When a suction gripper pulls a row of syringes out of a plastic tray, it can lift the tray's end with up to 30 N; this part stops that end from rising, yet lets the tray slide past below at 250 mm/s. It turns on a fixed steel axle, 11.9 mm in diameter with 16.7 mm between its head and its bracket, whose centre lies 40.5 mm above the tray's top and square to its travel. Only the 4 to 6 mm of the roller's width next to the axle's head lie over the tray, along its rear edge; the rest stands out behind it. In normal running it should not touch the tray, it must not mark or shed onto it, and it gets no grease in this syringe machine; six are needed a year.

A tray that lifts while moving should meet something that rolls, so this is a plain disc turned from acetal rod. Acetal runs dry on steel and is smooth enough not to mark a plastic tray.

The diameter of 80 mm puts the rim 0.5 mm above the tray: clear in normal running, but close enough to catch a lifting end at once. The width of 16 mm leaves 0.7 mm of end play between the axle's head and the bracket.

The bore is reamed to 12 mm, 0.1 mm over the axle. The tray's edge presses on the rim some 3 mm inside the bore's end at the axle's head, so only about 3 x 3 = 9 mm of the bore bear, with the most pressure at that end. At 30 N this peak is 2 x 30 / (12 x 9) = 0.56 MPa, and the bore slides at 250 x 12 / 80 = 38 mm/s, both light for dry acetal, so a ball bearing would add nothing. Chamfers of 2 mm on the rim keep its corners off the tray, and 0.5 mm in the bore eases it onto the axle.

The model, in CadQuery:

```python
"""Hold-down roller."""

import cadquery as cq

ROLLER = [(76, 0), (80, 2), (80, 14), (76, 16)]
ROLLER_BORE = [(13, 0), (12, 0.5), (12, 15.5), (13, 16)]


def turned(outside, inside):
    """A body of revolution about z from (diameter, z) points."""
    points = [(d / 2, z) for d, z in outside + inside[::-1]]
    return cq.Workplane("XZ").polyline(points).close().revolve(360, (0, 0), (0, 1))


result = turned(ROLLER, ROLLER_BORE)
```
